This panel closes the front of a clean bench's head. It carries the folding shield, the controls and the front edge of the air intake. Positions are from the middle of its lower front edge.

- It stands between steel posts 800 mm apart, 30 mm deep and 375 mm high.
- Two shield hinges take M5 screws at 325 and 355 mm either side, 15 mm up. The shield weighs 25 N.
- A 76 x 62 mm display is centred 162 mm right, 200 mm up. Of five 19 mm round keys one is 243.5 mm right, 200 up; the others are 19 mm across and 19 mm up or down from it. Their board's M3 screws: 119, 207 and 279 right, 166 and 234 up.
- The intake grille, 1.2 mm thick, lies flush with the top, from 31 mm back. Its M4 screws are 355 mm either side, 39.5 back.
- Unscrewed, the filter pad's retainer must drop less than 1 mm. Its edge is 44.5 mm back, its underside 11.2 mm below the top. Load here: 25 N.
- 1,000 a year.

Shield, controls and intake all meet at this face, so I make it one bent sheet rather than a panel with brackets. It is 1.2 mm DC01, laser cut, which places every hole in one setting, then bent, welded between the posts and powder-coated.

The lower edge turns back 30 mm. That stiffens it 15 mm from the hinge screws, which go into press-in nuts in 6.4 mm holes.

At the top the sheet runs back 30 mm, steps down and continues as a ledge to 58 mm. The ledge's upper face is 12 mm below the top. The retainer's underside is at 11.2 mm, so it drops 0.8 mm and then rests on 58 - 44.5 = 13.5 mm of ledge. Two 7.1 mm holes in the ledge take standoffs for the grille's screws.

The key holes are 20 mm, 0.5 mm clear around each cap. Diagonal neighbours are 26.9 mm apart, which leaves webs of 6.9 mm.

The part in OpenSCAD (millimetres):

```openscad
// Front panel.

$fn = 96;

TUBE = 30;
T = 1.2;
T_HEAVY = 2;
M = T / 2;
CLINCH_M3 = 4.2;
CLINCH_M5 = 6.4;
STANDOFF_M4 = 7.1;
WIDTH = 860;
DEPTH = 680;
STAND_H = 555;
INNER = WIDTH - 2 * TUBE;
Z_STAND = 110;
CABINET_H = 860;
HEAD_H = 375;
SETBACK = 95;
Z_BASE = Z_STAND + STAND_H;
Z_TOP = Z_BASE + CABINET_H;
Z_HEAD = Z_TOP - HEAD_H;
Y_HEAD = (SETBACK + DEPTH) / 2;
GRILLE_SCREWS = [for (x = [-355, 355], y = [-253, 253]) [x, y]];
GRILLE_POST = 12;
LEDGE = 28;
HINGE_HOLES = 30;
X_HINGES = [-340, 340];
X_PANEL = 199;
Z_PANEL = 1350;
DISPLAY = [76, 62];
DISPLAY_R = 3;
X_DISPLAY = -37;
KEY_D = 19;
X_KEYS = 44.5;
KEY_PITCH = 38;
KEYS = concat(
    [for (j = [1, -1], i = [-1, 1]) [X_KEYS + i * KEY_PITCH / 2, j * KEY_PITCH / 2]],
    [[X_KEYS, 0]]
);
KEY_BOARD_HOLES = [for (x = [-80, 8, 80], y = [-34, 34]) [x, y]];

function unit(v) = v / norm(v);
function left(v) = [-v.y, v.x];

// One face of a sheet with square bends: s = 1 left of the middle line, -1 right of it.
function face(section, s, t, r) =
    let (
        n = len(section) - 1,
        first = unit(section[1] - section[0]),
        last = unit(section[n] - section[n - 1]),
        steps = $fn / 4
    )
    concat(
        [section[0] + s * t / 2 * left(first)],
        [for (i = [1 : n - 1])
            let (
                u = unit(section[i] - section[i - 1]),
                v = unit(section[i + 1] - section[i]),
                centre = section[i] + r * (v - u),
                rho = r - s * t / 2 * cross(u, v)
            )
            for (k = [0 : steps])
                let (a = 90 * k / steps)
                centre + rho * (sin(a) * u - cos(a) * v)],
        [section[n] + s * t / 2 * left(last)]
    );

// Bent sheet along x; the section is the (y, z) of its middle line.
module folded(section, length, t = T) {
    a = face(section, 1, t, 1.5 * t);
    b = face(section, -1, t, 1.5 * t);
    rotate([90, 0, 90])
        linear_extrude(length, center = true)
            polygon(concat(a, [for (i = [len(b) - 1 : -1 : 0]) b[i]]));
}

// Cutters for round holes through a sheet that lies on the XY plane.
module pierce(d, places, depth = T_HEAVY) {
    for (p = places)
        translate(p)
            cylinder(d = d, h = 2 * depth, center = true);
}

// A channel whose upper leg steps down to the ledge that carries the intake.
function ledged(height) =
    let (ledge = height - T - GRILLE_POST + M)
    [
        [TUBE, M], [M, M], [M, height - M],
        [TUBE - M, height - M], [TUBE - M, ledge], [TUBE + LEDGE, ledge]
    ];

FRONT_SECTION = ledged(HEAD_H);

HINGE_XS = [for (x = X_HINGES, s = [-1, 1]) x + s * HINGE_HOLES / 2];
LEDGE_HOLES = [for (p = GRILLE_SCREWS) if (p.y < 0) [p.x, p.y + Y_HEAD - SETBACK]];

controls = [X_PANEL, Z_PANEL - Z_HEAD];

difference() {
    folded(FRONT_SECTION, INNER);

    rotate([90, 0, 0]) {
        translate(controls) {
            translate([X_DISPLAY, 0])
                linear_extrude(2 * T_HEAVY, center = true)
                    offset(r = DISPLAY_R) offset(delta = -DISPLAY_R)
                        square(DISPLAY, center = true);
            pierce(KEY_D + 1, KEYS);
            pierce(CLINCH_M3, KEY_BOARD_HOLES);
        }
        pierce(CLINCH_M5, [for (x = HINGE_XS) [x, HINGE_HOLES / 2]]);
    }

    translate([0, 0, HEAD_H - GRILLE_POST])
        pierce(STANDOFF_M4, LEDGE_HOLES);
}
```
